Between a copper welding arm and its replaceable electrode cap sits this piece, which passes on 2.3 kN of squeeze and about 14 kA while water cools the cap through it. The arm offers a 1:10 taper seat, 18 mm across at its mouth and 20 mm deep; on the same axis, 61 mm beyond that mouth, is the mouth of the cap's socket, a 12 mm 1:10 taper 12 mm deep in a cap 16 mm across. A 6 mm water tube runs through to the cap and the water returns round it; caps are changed often, the piece itself now and then with a spanner, and 240 are needed a year.

Current, heat and force all pass through the two joints, so both are self-holding 1:10 tapers, and the material is a copper alloy, hardened CuCrZr. It is turned from hexagon bar.

The root taper engages for 18 mm. A hexagon 22 mm across flats starts 2 mm clear of the arm, so the taper seats before any shoulder can touch, and a spanner can turn the shank loose. The body beyond it is 16 mm, the same as the cap, which keeps the tip slim.

The nose enters the cap by 8 mm, with 2 mm between the cap and the body for the same reason. An 8.5 mm bore leaves 28 mm² round the water tube for the return. The narrowest fully loaded section is at the cap's mouth: 2,300 / 57 mm², or 40 MPa. The cap also wedges on the nose: with friction of 0.2, the squeeze presses on its 290 mm² of taper with 2,300 / (0.25 × 290), or 32 MPa, and that puts about 140 MPa of hoop compression in the wall at the bore. Soft copper yields at about 50 MPa, and hard-drawn copper softens in the heat so near the weld. Plain copper therefore won't do. Hardened CuCrZr yields at about 300 MPa, twice that stress, and keeps its hardness far hotter than copper does. It conducts about a fifth less well, which costs about 0.03 V along the shank at 14 kA.

CAD program (FreeCAD, mm):

```python
"""Shank, of hardened CuCrZr. Origin in the mouth of its seat. The tip has the 12 mm 1:10 taper of an ISO 5821 cap."""

import math

import FreeCAD as App
import Part
from FreeCAD import Vector

LEAD_IN = 0.5
THROAT = 260
BEND_DROP = 46
TAPER, SHANK_SEAT, CAP_SEAT = 0.1, (18, 18), (12, 8)  # 1:10; diameter at the mouth, length engaged
CAP_D = 16
CAP_L = 23
SHANK_BORE = 8.5
SHANK_HEX = (22, 7)
SHANK_GAP = 2
SHANK_L = THROAT / 2 - BEND_DROP - CAP_L  # seat's mouth to cap's mouth
Z = Vector(0, 0, 1)


def section(*corners):
    """Half section of a turned piece through (diameter, z) or (diameter, z, chamfer)."""
    points = [Vector(c[0] / 2, 0, c[1]) for c in corners]
    outline = []
    for i, c in enumerate(corners):
        p = points[i]
        if len(c) == 3:
            for q in (points[i - 1], points[(i + 1) % len(points)]):
                outline.append(p + (q - p).normalize() * c[2])
        else:
            outline.append(p)
    return Part.Face(Part.makePolygon(outline + outline[:1]))


def hexagon(flats, z0, z1):
    r = flats / 2 / math.cos(math.pi / 6)
    points = [Vector(r * math.cos(i * math.pi / 3), r * math.sin(i * math.pi / 3), z0) for i in range(6)]
    return Part.Face(Part.makePolygon(points + points[:1])).extrude(Z * (z1 - z0))


root, tip, collar = SHANK_SEAT[0] + 0.03, CAP_SEAT[0] + 0.03, SHANK_GAP + SHANK_HEX[1]
profile = section(
    (0, -SHANK_SEAT[1]),
    (root - TAPER * SHANK_SEAT[1], -SHANK_SEAT[1], LEAD_IN),
    (root + TAPER * SHANK_GAP, SHANK_GAP),
    (CAP_D, SHANK_GAP),
    (CAP_D, SHANK_L - 2, 1.5),
    (tip + TAPER * 2, SHANK_L - 2),
    (tip - TAPER * CAP_SEAT[1], SHANK_L + CAP_SEAT[1], 0.3),
    (0, SHANK_L + CAP_SEAT[1]),
)
part = profile.revolve(Vector(0, 0, 0), Z, 360)
part = part.fuse(hexagon(SHANK_HEX[0], SHANK_GAP, collar))
bore = Part.makeCylinder(SHANK_BORE / 2, SHANK_SEAT[1] + SHANK_L + CAP_SEAT[1] + 2, Vector(0, 0, -SHANK_SEAT[1] - 1))

result = part.cut(bore).removeSplitter()
Part.show(result)
```
